- Holds up the returning upper run of a rubber track, 240 mm wide.
- Datum: the track's middle. Guide lugs hang from the belt's inner face up to 47 mm to each side and 18 mm deep, and drive bars hang between them. The roller may touch only the plain belt outside.
- Belt's inner face: 50 mm above the roller's axis.
- Fixed 20 mm axle with two 6004 bearings (42 x 12 mm), their outer faces 107 mm from the middle. Their inner rings are held between 23 mm shoulders on the aluminium axle and spacers outside.
- Load: about 100 N from belt weight and tension.
- Speed: about 1,300 rpm at 25 km/h.
- Wet snow and grit.
- 40 a year; low weight is wanted.

Two drums with a waist between them do the job in one turned piece, and both bearing seats then belong to the same body. The material is aluminium 6061-T6: it runs quietly on rubber without rusting, and grows with its aluminium axle.

Each drum is 100 mm in diameter and reaches from 52 to 107 mm off the middle, which keeps 5 mm from the lugs. The waist is 46 mm thick, so the lugs pass 9 mm above it. A 25 mm bore clears the axle and leaves a 10.5 mm wall.

The bearing seats are bored to N7, 0.008 to 0.033 mm under size, because the outer rings turn with the roller and must not creep in it.

The roller weighs about 2.0 kg. Cast PA6 would carry the 100 N at 0.84 kg, but wet snow rules it out. PA6 grows by about 0.5 % in damp air, and more when soaked: a 42 mm seat opens by 0.21 mm, which undoes even a press of 0.08 mm, and the shoulders behind the bearings, 190 mm apart, spread by 0.95 mm and force the outer rings against inner rings that cannot follow.

Eight 16 mm holes through each drum save weight. On a 71 mm circle they leave 6.5 mm both to the tread and to the bearing seat.

The part in CadQuery (millimetres):

```python
"""Roller."""

import cadquery as cq

BEARINGS = {"6004": (20, 42, 12, 27), "6204": (20, 47, 14, 28.6), "6205": (25, 52, 15, 33.6), "6206": (30, 62, 16, 40), "7202": (15, 35, 11, 22)}  # bore, outside, width, inner ring
SEAT_FIT = 0.005  # tighter on the radius: the bearings' seats, bored to N7 in aluminium
ROLLER_D = 100
ROLLER_L = 214
ROLLER_WAIST = (46, 104)
ROLLER_HOLES = (16, 71, 8)  # through each drum: diameter, pitch circle and count; they save weight


def make_roller():
    r, end, (_, outside, wide, _) = ROLLER_D / 2, ROLLER_L / 2, BEARINGS["6004"]
    seat = outside / 2 - SEAT_FIT
    waist_r, waist_end = ROLLER_WAIST[0] / 2, ROLLER_WAIST[1] / 2
    half = [
        (waist_r, waist_end),
        (r - 2, waist_end), (r, waist_end + 2),
        (r, end - 3), (r - 3, end),
        (seat + 0.5, end), (seat, end - 0.5),
        (seat, end - wide),
        (18, end - wide),
        (18, end - wide - 2),
        (12.5, end - wide - 2),
    ]
    roller = (
        cq.Workplane("XZ")
        .polyline(half + [(x, -z) for x, z in reversed(half)])
        .close()
        .revolve(360, (0, 0, 0), (0, 1, 0))
    )
    diameter, pcd, count = ROLLER_HOLES
    holes = (
        cq.Workplane("XY", origin=(0, 0, -end))
        .polarArray(pcd / 2, 0, 360, count)
        .circle(diameter / 2)
        .extrude(ROLLER_L)
    )
    return roller.cut(holes)


result = make_roller()
```
